- The upper arm of a 210 kg milling robot, between shoulder and elbow.
- Datum: shoulder axis; x along the arm, y along the axis, z square to both.
- Shoulder reducer: face at y −52, body 353 mm, eighteen M12 on 374 mm.
- Elbow reducer: axis at x 1,250, face at y −235, body 260 mm, sixteen M12 on 280 mm. Both need an oil room 50 mm deep.
- Balancer pin, 60 mm: at x 35, z 197, face at y −215; pulls up to 60 kN.
- A cable retractor lies inside on four M6 screws: x 215, y −252 and x 1,052, y −400, each at z −5 and 35. A 42.5 mm conduit runs beside it; both enter and leave on the −y side. An M6 clamp on the lower web holds the retractor's cable.
- Shoulder stop: a 50 mm buffer with an M10 stud, facing −x at x −25, y −162, z −243; at the other end of the swing, the side of the balancer pin's boss strikes a like buffer on the column, also at y −162. Elbow stop: a lug that the forearm's two buffers strike, at y −205.
- Zeroing gauges, M8: for the shoulder at x 90, y −133, z −192; for the elbow at x 1,045, y −203, z −143.
- Two M16 × 1.5 taper plugs to each oil room, from the −y side; an M16 screw in the floor of the pin's bore.
- Loads: about 11 kN m lifting, 17.5 kN m sideways.
- 100 a year.

Lifting and side loads both call for a closed tube, and the conduit and retractor need its inside. I cast it in ductile iron, in sand round a core, since 100 a year does not pay for a die.

The tube is about 270 × 300 mm at mid-length, with 14 mm walls. Taken as a box, its sideways modulus is 1.26 million mm³, so 17.5 kN m gives only about 14 MPa.

The ends are the weak places, because the −y side is scooped out there for the cables. A web about 15 mm thick under each scoop closes the section again and runs on into the tube. I estimate 160 MPa there, to be tested. The webs also carry the retractor's bosses.

Both reducer seats face the same way, so they are milled in one set-up and their axes come out parallel. The balancer's pin has its own boss, with a bore 62 mm deep.

The part in FreeCAD (millimetres):

```python
"""Link."""

import math
import FreeCAD as App
import Part
from FreeCAD import Vector


def polar(r, angle):
    return r * math.cos(math.radians(angle)), r * math.sin(math.radians(angle))


def ring(r, count, first=0):
    return [polar(r, first + 360 * k / count) for k in range(count)]


def grid(dx, dy, x=0, y=0):
    return [(x + i * dx / 2, y + j * dy / 2) for i, j in ((-1, -1), (1, -1), (1, 1), (-1, 1))]


def plane(origin, x_dir, z_dir):
    return App.Placement(origin, App.Rotation(x_dir, z_dir.cross(x_dir), z_dir, "ZXY"))


def facing(way, x=0, y=0, z=0):
    """The plane through a point that looks along "+X", "-Y" and so on."""
    normal = Vector(*[(1 if way[0] == "+" else -1) * (axis == way[1]) for axis in "XYZ"])
    return plane(Vector(x, y, z), Vector(0, 1, 0) if way[1] == "X" else Vector(1, 0, 0), normal)


def shifted(at, x=0, y=0, z=0):
    """The plane moved along its own axes."""
    return at * App.Placement(Vector(x, y, z), App.Rotation())


def spun(at, angle):
    """The plane turned about its own normal."""
    return at * App.Placement(Vector(0, 0, 0), App.Rotation(Vector(0, 0, 1), angle))


LINK_L = 1250
GAUGE_M = 8
GAUGE_THREAD = 10
GAUGE_BOSS = 22
LONG_REACH = 83
GAUGE_SPOT = 22
GAUGE_STOCK = 2
NOTCH_PAD_H = 2
PITCH = {3: 0.5, 4: 0.7, 5: 0.8, 6: 1, 8: 1.25, 10: 1.5, 12: 1.75, 16: 2, 20: 2.5, 24: 3}
STOCK = 3
SEAL_LEAD = 2
ARM_BUFFER = (50, 30, 10, 14)
TAPER_M = 16
LARGE = dict(body=353, pcd=374, screws=18, length=130, flange=(70, 105))
SMALL = dict(body=260, pcd=280, screws=16, length=110, flange=(50, 85))
GEAR_ROOM = 50
CABLE_CLAMP = (14, 16, 6)
LINK_FACE = -52
BARREL_R = 225
SEAM = 4
TAIL_FACE = -215
LINK_ROWS = [(-165, -400, -85, -165, 165, 3, 0), (40, -410, -90, -166, 166, 3, 0), (200, -424, -128, -164, 164, 3, 0), (350, -437, -153, -160, 160, 3, 0),
             (650, -460, -190, -150, 150, 3, 0), (970, -484, -230, -142, 142, 3, 0), (1090, -488, -241, -143, 143, 3, 0), (1230, -484, -242, -152, 152, 3, 0),
             (1404, -484, -242, -154, 154, 3, 0)]
LINK_ENDS, LINK_WALL = dict(start=165, end=154), 14
LOWER_SCOOP = [(-200, -160), (90, -205, 500), (335, -340, 160), (365, -520), (-200, -520)]
UPPER_SCOOP = [(1440, -318), (1250, -360, 500), (1045, -428, 100), (985, -530), (1440, -530)]
LINK_WEBS = [[(15, -172, 7), (13, -187, 7), (130, -209, 300), (290, -264, 300), (420, -275, 6), (421, -261, 6), (292, -249, 315), (133, -194, 315)],
             [(1190, -344, 7), (1193, -360, 7), (1060, -388, 300), (940, -378, 6), (941, -364, 6), (1060, -374, 300)]]
ROOT_BACK, ELBOW_FACE, ELBOW_R, ELBOW_BACK = -122, -235, 164, -305
PIN_AT, PIN_BOSS_D, PIN_ROOT_D, PIN_IN, PIN_CORE = polar(200, 80), 100, 60, 60, (50, 58)
ROOT_LUG, ROOT_BUFFER = [(-25, -150), (-25, -272, 4), (20, -272, 20), (80, -150)], (-25, -162, -243)
ELBOW_LUG, ELBOW_LUG_Y = [(1078, -82, 8), (1112, -138, 8), (1075, -150, 14), (1020, -112, 14), (1020, -82, 8)], -182
A2_GAUGE_AT, A3_GAUGE_TURN, A3_GAUGE_Y = polar(212, -65), 35, -203
RETRACTOR_AT = (333, -273, 15)
RETRACTOR_LEAN = 10
RETRACTOR_SPOTS = grid(850, 40, 305)
RETRACTOR_BOSS = (20, 18)
PIN_CHAMFER = 2
PIN_M = 16
XY = App.Placement()
XZ = App.Placement(Vector(0, 0, 0), App.Rotation(Vector(1, 0, 0), 90))


def outline(corners, at=XY):
    """A face through corners (x, y) or (x, y, radius)."""
    points = [Vector(c[0], c[1], 0) for c in corners]
    starts, ends, arcs = [], [], []
    for k, corner in enumerate(corners):
        p = points[k]
        if len(corner) == 2:
            starts.append(p)
            ends.append(p)
            arcs.append(None)
            continue
        radius = corner[2]
        u = (points[k - 1] - p).normalize()
        v = (points[(k + 1) % len(points)] - p).normalize()
        half = u.getAngle(v) / 2
        reach = radius / math.tan(half)
        center = p + (u + v).normalize() * (radius / math.sin(half))
        middle, sweep = math.atan2(p.y - center.y, p.x - center.x), math.pi / 2 - half
        circle = Part.Circle(center, Vector(0, 0, 1), radius)
        circle.transform(at.toMatrix())
        starts.append(p + u * reach)
        ends.append(p + v * reach)
        arcs.append(circle.toShape(middle - sweep, middle + sweep))
    edges = []
    for k, arc in enumerate(arcs):
        if arc:
            edges.append(arc)
        edges.append(Part.LineSegment(at.multVec(ends[k]), at.multVec(starts[(k + 1) % len(starts)])).toShape())
    return Part.Face(Part.Wire(edges))


def turned(profile, at=XY):
    """Revolves corners (radius, height) about the plane's normal."""
    shape = outline(profile, XZ).revolve(Vector(0, 0, 0), Vector(0, 0, 1), 360)
    shape.Placement = at
    return shape


def slab(corners, z0, z1):
    return outline(corners).extrude(Vector(0, 0, z1 - z0)).translated(Vector(0, 0, z0))


def across(corners, y0, y1):
    """Extrudes corners (x, z) from y0 to y1."""
    return outline(corners, XZ).extrude(Vector(0, y1 - y0, 0)).translated(Vector(0, y0, 0))


def solid(outside):
    return [(0, outside[0][1]), *outside, (0, outside[-1][1])]


def tap_drill(m):
    return round(m - PITCH[m] + 0.01, 1)


def holes(at, spots, d, depth, tapped=False):
    """Like holes, drilled into a face from outside."""
    profile = [(d / 2, -depth), (d / 2, 0)]
    if tapped:
        profile = [(tap_drill(d) / 2, -depth - 2 * PITCH[d]), (tap_drill(d) / 2, -depth), *profile]
    return [turned(solid(profile), shifted(at, x, y)) for x, y in spots]


def seat(at, d, depth, stock=0, lead=0):
    """A round machined face or bore: from `stock` over the plane to `depth` under it."""
    r = d / 2
    # a bore that fits has a lead-in chamfer
    mouth = [(r, -lead), (r + lead, 0)] if lead else [(r, stock)]
    return [turned(solid([(r, -depth), *mouth]), at)]


def spotface(at, d=GAUGE_SPOT, stock=GAUGE_STOCK):
    """Takes the stock off a cast face, down to the plane."""
    return holes(shifted(at, z=stock), [(0, 0)], d, stock)


def gauge_holes(at, through):
    """The way for a gauge cartridge's pin, and its thread."""
    return holes(at, [(0, 0)], tap_drill(GAUGE_M), through) + holes(at, [(0, 0)], GAUGE_M, GAUGE_THREAD + 2)


def stud_hole(at, buffer):
    return holes(at, [(0, 0)], buffer[2], buffer[3] + 3, tapped=True)


def spline(points, first, last):
    """The cubic spline through points at parameters 0, 1, 2 and so on, with the derivatives at its ends."""
    count = len(points)
    poles = [points[0], points[0] + first * (1 / 3), *points[1:-1], points[-1] - last * (1 / 3), points[-1]]
    # the inner poles, by iteration that converges fast
    for _ in range(40):
        for k in range(1, count - 1):
            a = 1 / 4 if k == 1 else 1 / 6
            c = 1 / 4 if k == count - 2 else 1 / 6
            poles[k + 1] = (points[k] - poles[k] * a - poles[k + 2] * c) * (1 / (1 - a - c))
    curve = Part.BSplineCurve()
    curve.buildFromPolesMultsKnots(poles, [4] + [1] * (count - 2) + [4], [float(k) for k in range(count)], False, 3)
    return curve.toShape()


def section(x, y0, y1, z0, z1, n, mid, slope):
    """The outline across X at x. n: 2 an ellipse, 3 full. Both halves lean in from mid by slope, the draft."""
    y, half, edges = (y0 + y1) / 2, (y1 - y0) / 2, []
    for high in (z1 - mid, z0 - mid):
        lean = min(slope * abs(high), 0.6 * half)
        turns = [k * math.pi / 400 for k in range(401)]
        rise = [abs(math.sin(t)) ** (2 / n) if 0 < k < 400 else 0 for k, t in enumerate(turns)]
        fine = [Vector(x, y + (half - lean * r) * math.copysign(abs(math.cos(t)) ** (2 / n), math.cos(t)), mid + high * r) for t, r in zip(turns, rise)]
        run = [0]
        for a, b in zip(fine, fine[1:]):
            run.append(run[-1] + (b - a).Length)
        points = [fine[0]]
        for k in range(1, 12):
            s = run[-1] * k / 12
            i = sum(r <= s for r in run) - 1
            points.append(fine[i] + (fine[i + 1] - fine[i]) * ((s - run[i]) / (run[i + 1] - run[i])))
        points.append(fine[-1])
        ways = [Vector(0, -lean, way * high).normalize() * (run[-1] / 12) for way in (1, -1)]
        edges.append(spline(points, *ways))
    return Part.Wire(edges)


def barrel_end(row, depth):
    """Rows that close an end as a barrel about Y."""
    x, y0, y1, z0, z1, n, mid = row
    return [(x + depth * (1 - math.sqrt(1 - f * f)), y0, y1, mid + (z0 - mid) * f, mid + (z1 - mid) * f, n, mid)
            for f in (0.12, 0.2, 0.3, 0.4, 0.5, 0.6, 0.7, 0.8, 0.87, 0.93, 0.97, 0.99, 1)]


def even(rows):
    """Rows at even steps, on curves that pass through the given ones and never overshoot them."""
    steps = [math.hypot(b[0] - a[0], max(abs(v - u) for u, v in zip(a[1:5], b[1:5]))) for a, b in zip(rows, rows[1:])]
    rates = [[(v - u) / h for u, v in zip(a, b)] for a, b, h in zip(rows, rows[1:], steps)]
    slopes = [rates[0], *([2 * p * q / (p + q) if p * q > 0 else 0 for p, q in zip(a, b)] for a, b in zip(rates, rates[1:])), rates[-1]]
    out, count = [], min(max(round(sum(steps) / 30), 16), 40)
    for i in range(count):
        s, k = i * sum(steps) / (count - 1), 0
        while k < len(steps) - 1 and s > steps[k]:
            s, k = s - steps[k], k + 1
        t, h = s / steps[k], steps[k]
        out.append([(1 + 2 * t) * (1 - t) ** 2 * a + t * (1 - t) ** 2 * h * p + t * t * (3 - 2 * t) * b + t * t * (t - 1) * h * q
                    for a, b, p, q in zip(rows[k], rows[k + 1], slopes[k], slopes[k + 1])])
    return out


def body(rows, start, end, wall=0):
    """A smooth solid along X through rows; with a wall, the room inside it."""
    near = [(rows[max(k - 1, 0)], rows[min(k + 1, len(rows) - 1)]) for k in range(len(rows))]
    rows = [(r[0], *(r[i] + wall * math.hypot(1, (b[i] - a[i]) / (b[0] - a[0])) * (1 if i % 2 else -1) for i in range(1, 5)), *r[5:]) for r, (a, b) in zip(rows, near)]
    first = (rows[0][0] + wall, *rows[0][1:])
    last = (rows[-1][0] - wall, *rows[-1][1:])
    rows = barrel_end(first, start - wall) + rows[1:-1] + barrel_end(last, wall - end)[::-1]
    return Part.makeLoft([section(*r, math.tan(math.radians(1.5))) for r in even(rows)], True, False, False, 8)


def case_seat(size, at, face_d):
    """What a main reducer's case needs: a face, a pilot bore and a ring of threads."""
    return [seat(at, face_d, 0, stock=STOCK + 1), seat(at, size["body"], size["length"] - size["flange"][1] + 2, lead=SEAL_LEAD),
            holes(at, ring(size["pcd"] / 2, size["screws"]), 12, 23, tapped=True)]


def gear_room(size):
    r = size["body"] / 2 - STOCK
    return [(0, -GEAR_ROOM), (r - 2, -GEAR_ROOM, 4), (r, STOCK + 1), (0, STOCK + 1)]


def pin_seat(at, face_d):
    """What a counterbalance pin needs: a face, a bore, and a thread in the bore's floor."""
    return [seat(at, face_d, 0, stock=STOCK + 1), seat(at, PIN_ROOT_D, PIN_IN + 2, lead=PIN_CHAMFER),
            holes(shifted(at, z=-PIN_IN - 2), [(0, 0)], PIN_M, 37, tapped=True)]


ROOT_SEAT, ELBOW_SEAT = facing("+Y", 0, LINK_FACE), facing("+Y", LINK_L, ELBOW_FACE)
PIN_SEAT = facing("-Y", PIN_AT[0], TAIL_FACE, PIN_AT[1])
A2_GAUGE = facing("-Y", A2_GAUGE_AT[0], LINK_FACE + SEAM - NOTCH_PAD_H - LONG_REACH, A2_GAUGE_AT[1])
A3_NOTCH = App.Placement(Vector(0, 0, 0), App.Rotation(Vector(0, 1, 0), -A3_GAUGE_TURN)) * facing("-X", -ELBOW_R - 1 - NOTCH_PAD_H, A3_GAUGE_Y)
A3_GAUGE = shifted(App.Placement(Vector(LINK_L, 0, 0), App.Rotation()) * A3_NOTCH, z=LONG_REACH)
RETRACTOR = App.Placement(Vector(*RETRACTOR_AT), App.Rotation(Vector(0, 0, 1), -RETRACTOR_LEAN)) * facing("-Y")


def link_casting():
    # the webs, with the bosses of the retractor
    webs = slab(LINK_WEBS[0], -200, 200).fuse(slab(LINK_WEBS[1], -200, 200))
    for spot in RETRACTOR_SPOTS:
        webs = webs.fuse(turned(solid([(RETRACTOR_BOSS[0] / 2 + 1, -RETRACTOR_BOSS[1] - 2), (RETRACTOR_BOSS[0] / 2, 0)]), shifted(RETRACTOR, *spot)))
    room = body(LINK_ROWS, wall=LINK_WALL, **LINK_ENDS).cut(webs)
    link = body(LINK_ROWS, **LINK_ENDS).cut(room)
    for scoop in (LOWER_SCOOP, UPPER_SCOOP):
        link = link.cut(slab(scoop, -200, 200))
    # joint discs, the counterbalance's boss, the stop lugs, and the bosses of the gauges
    # the discs are turned so that the seams of their rounded edges lie inside the casting
    bosses = [
        turned(solid([(BARREL_R - 2, ROOT_BACK - LINK_FACE, 10), (BARREL_R - 2, STOCK)]), spun(ROOT_SEAT, 90)),
        turned(solid([(ELBOW_R - 4, ELBOW_BACK - ELBOW_FACE, 8), (ELBOW_R, STOCK)]), spun(ELBOW_SEAT, 122)),
        turned(solid([(PIN_BOSS_D / 2, TAIL_FACE - ROOT_BACK - 25, 8), (PIN_BOSS_D / 2 - 2, STOCK)]), PIN_SEAT),
        across([(PIN_AT[0] - 50, 152), (PIN_AT[0] + 40, 152), (PIN_AT[0] + 22, PIN_AT[1]), (PIN_AT[0] - 22, PIN_AT[1])], -188, ROOT_BACK + 12),
        across(ROOT_LUG, -188, ROOT_BACK + 12),
        across(ELBOW_LUG, -272, ELBOW_LUG_Y),
    ]
    for gauge in (A2_GAUGE, A3_GAUGE):
        bosses.append(turned(solid([(GAUGE_BOSS / 2 - 0.5, -26), (GAUGE_BOSS / 2 - 1.5, GAUGE_STOCK)]), gauge))
    for boss in bosses:
        link = link.fuse(boss)
    link = link.removeSplitter()
    core = Part.makeCylinder(PIN_CORE[0] / 2, PIN_CORE[1] + STOCK + 1)
    core.Placement = shifted(PIN_SEAT, z=-PIN_CORE[1])
    link = link.cut(core)
    link = link.cut(turned(gear_room(LARGE), ROOT_SEAT))
    return link.cut(turned(gear_room(SMALL), ELBOW_SEAT))


LINK_SEATS = case_seat(LARGE, ROOT_SEAT, 2 * BARREL_R + 4) + case_seat(SMALL, ELBOW_SEAT, 2 * ELBOW_R + 4)
LINK_PIN = pin_seat(PIN_SEAT, PIN_BOSS_D + 2)
LINK_PLUGS = [holes(facing("-Y", x, back), [(-30, -45), (-30, 45)], TAPER_M, face - GEAR_ROOM - back)
              for x, face, back in ((0, LINK_FACE, ROOT_BACK), (LINK_L, ELBOW_FACE, ELBOW_BACK))]  # taper plugs, which seal in their threads
LINK_BUFFER = stud_hole(facing("-X", *ROOT_BUFFER), ARM_BUFFER)
WEB_FROM, WEB_TO = (Vector(corner[0], corner[1], 0) for corner in LINK_WEBS[0][2:4])
WEB_NORMAL = Vector(WEB_TO.y - WEB_FROM.y, WEB_FROM.x - WEB_TO.x, 0).normalize()
LINK_CLAMP = holes(plane((WEB_FROM + WEB_TO) * 0.5, Vector(0, 0, 1), WEB_NORMAL), [(60, 0)], CABLE_CLAMP[2], 17)
LINK_RETRACTOR = holes(RETRACTOR, RETRACTOR_SPOTS, 6, 15, tapped=True)
LINK_SPOTFACES = [spotface(A2_GAUGE), spotface(A3_GAUGE)]
LINK_GAUGES = [gauge_holes(A2_GAUGE, LINK_FACE - A2_GAUGE.Base.y), gauge_holes(A3_GAUGE, 64)]

link = link_casting()
for feature in (*LINK_SEATS, *LINK_PIN, *LINK_PLUGS, LINK_BUFFER, LINK_CLAMP, LINK_RETRACTOR, *LINK_SPOTFACES, *LINK_GAUGES):
    for tool in feature:
        link = link.cut(tool)

result = link
Part.show(result)
```
